Between a drive pinion and an axle gear in each track of a pool robot sits an intermediate gear that bridges the distance; 40,000 are needed a year. The pinion has 14 teeth and the axle gear 36, both module 2 with 20 degree pressure angle, at centre distances of 42.2 and 64.2 mm from this gear.

It turns on a fixed plastic stud, 16 mm thick at its root and slightly tapered, in a space 8.5 mm wide between a web and a cover. The pinion's teeth overlap it by only 6.3 mm. It runs at 54 rpm in both directions, with a tooth force of 86 N at a stall, in pool water with fine grit and without grease.

The centre distances ask for 28 teeth: 42 and 64 mm in theory, with 0.2 mm left over as play for wet, moulded gears. The teeth are also thinned for 0.3 mm of backlash in each mesh.

Acetal suits a gear that runs wet and dry of grease on a plastic stud, and moulding gives the teeth without cutting. At a stall the root stress is about 86 / (6.3 x 2 x 0.35) = 20 MPa, well below acetal's strength, but the factor 0.35 holds only for teeth with rounded roots. In a sharp corner the stress is higher and acetal can crack, so each root corner has a radius of 0.5 mm. The tips of both mating gears stay 0.7 mm clear of the root circle (42.2 - 16 - 25.5 and 64.2 - 38 - 25.5), and the radii rise less than 0.5 mm above it, so the tips don't touch them.

The gear is 7.5 mm wide, which leaves 1 mm of end play. Its bore is 16.24 mm, with a lead-in at one end. Both faces are hollowed to a 2.8 mm web, with rim and hub about as thick, so that the part cools evenly and stays round. It is gated on the hub, so the teeth fill evenly.

The model, in CadQuery:

```python
"""Idler gear."""

import math
import cadquery as cq

MODULE = 2
IDLER_TEETH = 28
GEAR_W = 7.5
GEAR_WEB = 2.8
ROOT_R = 0.5  # in the corners between the teeth, against cracks
STUD_D = 16


def sin(degrees):
    return math.sin(math.radians(degrees))


def cos(degrees):
    return math.cos(math.radians(degrees))


def polar(r, angle):
    return (r * cos(angle), r * sin(angle))


def turned(profile):
    """A profile (radius, height) revolved about z."""
    return cq.Workplane("XZ").polyline(profile).close().revolve(360, (0, 0, 0), (0, 1, 0))


def toothed_disc(teeth, backlash=0.3):
    """Involute teeth of 20 degrees, one of them on +x."""
    pitch = MODULE * teeth / 2
    base, root, tip = pitch * cos(20), pitch - 1.25 * MODULE, pitch + MODULE

    def involute(r):
        return math.degrees(math.sqrt(max(r * r / base / base - 1, 0)) - math.acos(min(base / r, 1)))

    def half(r):
        return 90 / teeth - math.degrees(backlash / 4 / pitch) + involute(pitch) - involute(r)

    def at(r, side, k):
        return polar(r, 360 * k / teeth + side * half(r))

    start = max(base, root + 0.3)
    middle = (start + tip) / 2
    outline = cq.Workplane("XY").moveTo(*at(start, -1, 0))
    for k in range(teeth):
        outline = (
            outline
            .threePointArc(at(middle, -1, k), at(tip, -1, k))
            .lineTo(*at(tip, 1, k))
            .threePointArc(at(middle, 1, k), at(start, 1, k))
            .lineTo(*at(root, 1, k))
            .lineTo(*at(root, -1, k + 1))
        )
        if k < teeth - 1:
            outline = outline.lineTo(*at(start, -1, k + 1))

    return (
        outline.close()
        .extrude(GEAR_W)
        .edges("|Z")
        .filter(lambda e: math.hypot(e.Center().x, e.Center().y) < root + 0.1)
        .fillet(ROOT_R)
    )


def webbed_gear(teeth, hub_r):
    rim = MODULE * (teeth / 2 - 1.25) - 2.8
    gear = toothed_disc(teeth)
    for z0, z1 in ((0, (GEAR_W - GEAR_WEB) / 2), (GEAR_W, (GEAR_W + GEAR_WEB) / 2)):
        gear = gear.cut(turned([(hub_r, z0), (rim, z0), (rim - 0.3, z1), (hub_r + 0.3, z1)]))
    return gear


bore = turned([
    (0, 0),
    (STUD_D / 2 + 0.12, 0),
    (STUD_D / 2 + 0.12, GEAR_W - 0.5),
    (STUD_D / 2 + 0.6, GEAR_W),
    (0, GEAR_W),
])

result = webbed_gear(IDLER_TEETH, STUD_D / 2 + 3).cut(bore)
```
